On each side of a standing wheelchair this piece joins the rear beam to the front leg and carries the pivots of the lift arm. Take the midpoint between the two pivots as datum, x forward and z up. The pivots lie at (6.7, 22.0) and (−6.7, −22.0) and take bushes of 18 mm; an 8 mm dowel sits at the datum. The beam rises forward at 37° and ends at (−8.1, −135.2). The leg falls forward at 40° from (65, −140). Both are tubes of 63.5 × 25.4 mm with four M5 ports, ±15 by ±7.2 mm about their middle, and two 6.5 mm dowel bushes stand 5 mm out of each: in the upper port on the user's right and the lower port on the left, on both sides of the chair. Two thin cables, of 5 and 3 mm, leave the right beam's end. A cover lies over the pivots on the inner face; its two clips, 6 mm wide, reach through the piece with their barbed outer sides 31 mm either way from the datum, square to the line of the pivots, and catch behind the outer face. A leaning user pulls the lower pivot with 4.9 kN and pushes the upper with 4.5 kN. Yearly need: 400.

Everything here depends on two tube faces and two pivots keeping their places, so I mill the piece from one block of 7075-T6 and ream the pivot holes in the same set-up. It is 25.4 mm thick, as the tubes are, and lies flush with them.

The screws have to pull along the tubes, so their heads need room inside the bracket. A large window behind both joints leaves 10 mm walls for them to clamp on, and is 47 mm high there to clear the heads. Each wall has four 5.5 mm holes, with two bored out to 6.5 mm for the dowel bushes. A 10 mm hole in the beam's wall lets the cables through.

A second window above, and two 20 × 34 mm slots beside the pivots, take out weight; the slots also take the cover's clips. The outline and both windows have 1 mm chamfers, except where a tube bears.

The part in CadQuery (millimetres):

```python
"""Knee bracket, drawn flat about the midpoint between its pivots: X forward, Y up (the brief's z), Z to the user's right.
Points such as KNEE and LEG_TOP are measured from the ground under the rear axle."""

import math
import cadquery as cq


def toward(p, length, angle, aside=0):
    """The point that lies length from p at that angle, and aside to the left of this line."""
    c, s = math.cos(math.radians(angle)), math.sin(math.radians(angle))
    return (p[0] + length * c - aside * s, p[1] + length * s + aside * c)


def minus(p, q):
    return (p[0] - q[0], p[1] - q[1])


def heading(p, q):
    return math.degrees(math.atan2(q[1] - p[1], q[0] - p[0]))


def on_beam(u, v=0):
    """A side point, u along the rear beam from the axle and v above its middle."""
    return toward(AXLE, u, BEAM_ANGLE, v)


CLEAR = {3: 3.4, 4: 4.5, 5: 5.5, 6: 6.6, 8: 9}  # clearance holes
EDGE = 1
WHEEL_R = 127
AXLE = (0, WHEEL_R)
FRAME_H = 63.5
FRAME_T = 25.4
PORTS = [(v, y) for v in (-15, 15) for y in (-7.2, 7.2)]  # screw ports of the frame profile
KNEE_WALL = 10
WINDOW_HALF = 23.6
MILL_R = 4.2
DOWEL_SEAT = (6.5, 5.3)
DIAGONAL = (0, 3)  # places in PORTS of the beam's dowel bushes; the leg's holes are counted from the other edge, so there they are 1 and 2
BEAM_ANGLE = 37
BEAM_END = 656
LEG_TOP = (597, 517)
LEG_ANGLE = -40
KNEE = (532, 657)
KNEE_PIN = toward((0, 0), 23, 73)  # two links lie in each arm
KNEE_PINS = [KNEE_PIN, minus((0, 0), KNEE_PIN)]
ARM_BUSH_D = 18


def outline(plane, corners, origin=(0, 0)):
    """A closed wire through corners (x, y) or (x, y, radius), drawn from origin."""
    points = [cq.Vector(*minus(c, origin)) for c in corners]
    spans = []
    for k, p in enumerate(points):
        a, b = (points[k - 1] - p).normalized(), (points[(k + 1) % len(points)] - p).normalized()
        r, half = (corners[k][2] if len(corners[k]) > 2 else 0), a.getAngle(b) / 2
        reach = r / math.tan(half)
        spans.append((p + a * reach, p + (a + b).normalized() * (r / math.sin(half) - r) if r else None, p + b * reach))
    path = plane.moveTo(spans[-1][2].x, spans[-1][2].y)
    for start, middle, end in spans:
        path = path.lineTo(start.x, start.y)
        if middle is not None:
            path = path.threePointArc((middle.x, middle.y), (end.x, end.y))
    return path.close()


def rod(at, way, d, length):
    """A cylinder from at along way: a drilled hole or a boss."""
    return cq.Solid.makeCylinder(d / 2, length, cq.Vector(*at), cq.Vector(*way))


def bore(at, way, d, depth):
    """A blind hole that ends in the drill's point."""
    r = d / 2
    return (
        cq.Workplane(cq.Plane(origin=at, xDir=way, normal=(0, 0, 1)))
        .polyline([(0, 0), (0, r), (depth, r), (depth + 0.6 * r, 0)])
        .close()
        .revolve(360, (0, 0), (1, 0))
    )


def joint_holes(face, angle, origin):
    """The four screw holes from a tube's end face into a bracket's window: (at, way)."""
    return [((*minus(toward(face, 0, angle, v), origin), y), (*toward((0, 0), 1, angle), 0)) for v, y in PORTS]


KNEE_JOINTS = joint_holes(on_beam(BEAM_END), BEAM_ANGLE, KNEE) + joint_holes(LEG_TOP, LEG_ANGLE + 180, KNEE)
KNEE_CABLE_HOLE = ((*minus(on_beam(BEAM_END), KNEE), 0), KNEE_JOINTS[0][1], 10)
KNEE_SEATS = [(*KNEE_JOINTS[k], *DOWEL_SEAT) for k in range(8) if (k % 4 in DIAGONAL) == (k < 4)]  # the leg meets the knee end for end
KNEE_EYE_AT, KNEE_EYE_D, KNEE_EYE_LONG, KNEE_EYE_ANGLE = 21.5, 20, 34, heading((0, 0), KNEE_PIN) - 90  # lighten the bracket and take the cover's clips
KNEE_BUTTS = [minus(on_beam(BEAM_END), KNEE), minus(LEG_TOP, KNEE)]


def clear_of_butts(edge):
    c = edge.Center()
    return all(math.dist(p, (c.x, c.y)) > 1 for p in KNEE_BUTTS)


half, leg = FRAME_H / 2, lambda u, v: toward(LEG_TOP, u, LEG_ANGLE, v)
shape = [
    on_beam(BEAM_END, -half),
    (*on_beam(BEAM_END + 19.3, -half), 16),
    leg(0, -half),
    leg(0, half),
    (*leg(-19, half), 16),
    (607, 612, 90),
    (564, 698, 34),
    (506, 698, 34),
    (486, 644, 30),
    (540, 608, 28),
    (*on_beam(BEAM_END + 37, half), 20),
    on_beam(BEAM_END, half),
]
lower = [
    (*on_beam(BEAM_END + KNEE_WALL, WINDOW_HALF), MILL_R),
    (*on_beam(BEAM_END + KNEE_WALL, -WINDOW_HALF), MILL_R),
    (559, 519, 10),
    (*leg(-KNEE_WALL, -WINDOW_HALF), MILL_R),
    (*leg(-KNEE_WALL, WINDOW_HALF), MILL_R),
    (594, 550, 14),
    (594, 578, 6),
    (544, 578, 6),
    (541, 563, 14),
]
upper = [(545, 586, 6), (597, 586, 6), (599, 611, 50), (577, 655, 5), (546, 614, 10)]
eyes = [toward((0, 0), way * KNEE_EYE_AT, KNEE_EYE_ANGLE) for way in (-1, 1)]

# Chamfered on both faces, except where a tube bears on it.
side = cq.Workplane("XY", origin=(0, 0, -FRAME_T / 2))
blank = (
    outline(side, shape, KNEE).extrude(FRAME_T)
    .cut(outline(cq.Workplane(side.plane), lower, KNEE).extrude(FRAME_T))
    .cut(outline(cq.Workplane(side.plane), upper, KNEE).extrude(FRAME_T))
    .faces("|Z")
    .edges()
    .filter(clear_of_butts)
    .chamfer(EDGE)
)

openings = (
    cq.Workplane("XY", origin=(0, 0, -FRAME_T))
    .pushPoints(eyes)
    .slot2D(KNEE_EYE_LONG, KNEE_EYE_D, KNEE_EYE_ANGLE + 90)
    .pushPoints(KNEE_PINS)
    .circle(ARM_BUSH_D / 2)
    .pushPoints([(0, 0)])
    .circle(8 / 2)
    .extrude(2 * FRAME_T)
)
knee = blank.cut(openings)
for hole in KNEE_JOINTS:
    knee = knee.cut(rod(*hole, CLEAR[5], KNEE_WALL + 1))
knee = knee.cut(rod(*KNEE_CABLE_HOLE, KNEE_WALL + 1))
for seat in KNEE_SEATS:
    knee = knee.cut(bore(*seat))

result = knee
```
